A press screw turns at up to 3,000 rpm in a pair of angular contact bearings. Please design the nut that clamps their inner rings and sets the preload. It must not work loose, and it must come off again without harm to the thread.

From the bearings' upper face as datum: the screw's thread is M20 x 1 and runs up 17 mm, where a pulley begins. The inner ring is 28.6 mm across, and the outer ring beside it stands still. Up to 5 mm the nut sits in a 40 mm bore; above that there is room for a spanner.

Press force goes the other way, through the screw's own shoulder, so the nut carries the preload and about 570 N from hanging tooling. 400 nuts a year.

The nut's face sets how squarely the bearings are clamped, so face and M20 x 1 thread are turned in one chucking, in C45, then blackened.

A 28.5 mm nose, 1.5 mm high, touches only the inner ring and keeps the 34 mm body off the standing outer ring. The body clears the 40 mm bore by 3 mm all round. At 16 mm high the nut stops 1 mm short of the pulley and uses nearly all the thread.

Two flats, 30 mm across, take up the top 7 mm. They start 9 mm up, above the bore, where a plain spanner reaches them.

Against loosening, two opposite M4 holes at 12 mm take set screws with brass tips, which grip the thread without marking it. The holes go through the round sides, where the wall is 7 mm and holds a 6 mm screw whole.

CAD program (CadQuery, mm):

```python
"""Lock nut."""

import cadquery as cq

EDGE = 0.5  # lead-in on turned corners
THRUST = (20, 47, 15)  # bore, outside, width; a preloaded pair, back to back
LOCK_NUT_D = 34
LOCK_NUT_L = 16
LOCK_NUT_NOSE_D = 28.5
LOCK_NUT_NOSE_L = 1.5
LOCK_NUT_EDGE = 0.3  # lead-in on the nose and the bore
LOCK_NUT_FLATS = 30
LOCK_NUT_FLAT_L = 7
GRUB_UP = 12

bore_r = THRUST[0] / 2
outside_r = LOCK_NUT_D / 2
nose_r = LOCK_NUT_NOSE_D / 2

nut = (
    cq.Workplane("XZ")
    .polyline([
        (bore_r + LOCK_NUT_EDGE, LOCK_NUT_L),
        (outside_r - EDGE, LOCK_NUT_L),
        (outside_r, LOCK_NUT_L - EDGE),
        (outside_r, LOCK_NUT_NOSE_L + EDGE),
        (outside_r - EDGE, LOCK_NUT_NOSE_L),
        (nose_r, LOCK_NUT_NOSE_L),
        (nose_r, LOCK_NUT_EDGE),
        (nose_r - LOCK_NUT_EDGE, 0),
        (bore_r + LOCK_NUT_EDGE, 0),
        (bore_r, LOCK_NUT_EDGE),
        (bore_r, LOCK_NUT_L - LOCK_NUT_EDGE),
    ])
    .close()
    .revolve(360, (0, 0, 0), (0, 1, 0))
)

flats = (
    cq.Workplane("XY", origin=(0, 0, LOCK_NUT_L))
    .rarray(1, LOCK_NUT_FLATS + LOCK_NUT_D, 1, 2)
    .rect(LOCK_NUT_D, LOCK_NUT_D)
    .extrude(-LOCK_NUT_FLAT_L)
)
nut = nut.cut(flats)

# two M4 set screws
grubs = cq.Workplane("YZ", origin=(0, 0, GRUB_UP)).circle(2).extrude(LOCK_NUT_D, both=True)
nut = nut.cut(grubs)

result = nut
```
